- Seals the open seam round a robot joint against dust and spray (the arm is IP54).
- The seam is 9 mm wide. One of its two faces turns against the other, up to 175° each way at 150°/s.
- Both faces are flat rings that start at about 114 mm across. Their outer edges are as cast, at 117.9 mm or a little more.
- A split plastic ring, 115.9 mm outside, already bridges the seam and supports whatever lies on it.
- It is slipped onto the 120 mm barrel before the joint is coupled to the next part, waits there beside the seam and is then drawn in. It must come out of the seam again for service, and a new one must go on, without dismantling the joint.
- It touches grease, and damp glasshouse air.
- 1,800 a year.

A band that stretches needs no clamp and comes off by hand. I mould it endless in NBR, which stands grease. A worn one can be cut off, and a new one worked along the arm from its free end, with every joint left closed. The largest girth on the way, aslant over a large joint's barrel and cap, is about 500 mm against the band's 360 mm. That stretches it by some 40% for a moment, and NBR takes well over 100%. Its bore is 114.7 mm, so the 115.9 mm ring stretches it by 1% and it grips. Waiting on the 120 mm barrel takes less than 5%.

The sealing is done at the edges. Each has a lip 0.25 mm proud of the seam, so the band is 9.5 mm wide over the lips in a 9 mm gap. The lips are narrow, which keeps the drag low on the face that turns, and that one is greased.

Their place across the wall matters. In the middle of the 1.85 mm wall they would stretch out to about 117.8 mm, right at the rough cast edge. I mould them 1 mm smaller across, so that once fitted they run between about 116 and 117 mm, on the flat of both faces.

The model, in CadQuery:

```python
"""Large band."""

import cadquery as cq

BAND_SQUEEZE = 0.25  # each lip of a band is drawn this far into the face that it seals on
BAND_INSET = 1  # the large band's lips are moulded this much smaller across, so that once stretched they lie inside the cast edges of the seam

# housing
front = 60  # end of the barrel at the output

# twist-lock coupling between a port and an output flange
port_lip = 5  # the lip that stands round the port's mating face
face = 74
seam = face - port_lip - front  # the gap that the sliding ring and the band close
ring_od, band_stretch, band_od = 115.9, 1.2, 118.4  # the ring under the band


def half_section(*corners):
    """The outline of a round piece through (diameter, z)."""
    return cq.Workplane("XZ").polyline([(d / 2, z) for d, z in corners]).close()


def make_band(bore, outside, seam, inset=0):
    """A lip on each edge presses on the seam's faces; the one that slides is greased."""
    low, high, lip = -BAND_SQUEEZE, seam + BAND_SQUEEZE, (bore + outside) / 2 - inset
    return half_section(
        (bore, 0.2),
        (lip - 0.7, low),
        (lip + 0.1, low),
        (outside, 0.3),
        (outside, seam - 0.3),
        (lip + 0.1, high),
        (lip - 0.7, high),
        (bore, seam - 0.2),
    ).revolve(360, (0, 0, 0), (0, 1, 0))


result = make_band(ring_od - band_stretch, band_od, seam, BAND_INSET)
```
